A silicon carbide wafer boat stands on a quartz pedestal inside a hydrogen furnace. We need the pins that locate it, and one more that keys the pedestal to the steel cap below. One design should serve all four places.

- **Boat:** three pins stand in 8.1 mm through holes in the pedestal's top plate, which is 10 mm thick, 76 mm from the axis. They enter radial slots in the boat's foot plate, 8.3 mm wide, 12 mm long and 10 mm deep. Nothing may stand above that plate.
- **Cap:** the fourth stands in a like hole in the pedestal's 10 mm bottom plate and points down into a blind hole, 8.8 mm wide and 8.4 mm deep.

The plates carry all the weight; the pins feel only sideways knocks when the boat is set down. They see 400 to 450 °C in use, 900 °C at bake-out, and must not contaminate wafers. Yearly need: 600.

The pins have to locate at 900 °C without dirtying the wafers, and they stay in a quartz pedestal. I make them of quartz too: they can be fused into its plates, and both expand alike, so heating does not strain the joint.

Each is a plain length of drawn rod, 8 mm in diameter, cut to 18 mm and annealed with the pedestal. Ten millimetres fill the plate and eight stand out. In the boat's foot that ends 2 mm below the upper face. In the cap's blind hole it leaves 0.4 mm at the bottom, so the pedestal sits on its plate and not on the pin. One length therefore suits all four places.

Both ends have a 0.5 mm bevel, fire-polished. The slots leave only 0.15 mm on each side of the pin, and a square, sawn quartz edge would chip on the carbide when the boat is set down and shed grit. As the ends are alike, a pin goes in either way round.

In the slots the pin has 0.3 mm of play across and 2 mm each way along the radius. Carbide grows more than quartz, by about 4 millionths per degree: 76 x 880 x 0.000004 = 0.27 mm at bake-out. The slots let that happen and keep the boat centred.

The part in OpenSCAD (millimetres):

```openscad
// Boat pin.

$fn = 96;

QUARTZ_PLATE = 10;
BOAT_PIN_D = 8;
BOAT_PIN_L = QUARTZ_PLATE + 8;
BOAT_PIN_BEVEL = 0.5;  // at both ends, fire-polished

hull() {
    cylinder(d = BOAT_PIN_D - 2 * BOAT_PIN_BEVEL, h = BOAT_PIN_L);
    translate([0, 0, BOAT_PIN_BEVEL])
        cylinder(d = BOAT_PIN_D, h = BOAT_PIN_L - 2 * BOAT_PIN_BEVEL);
}
```
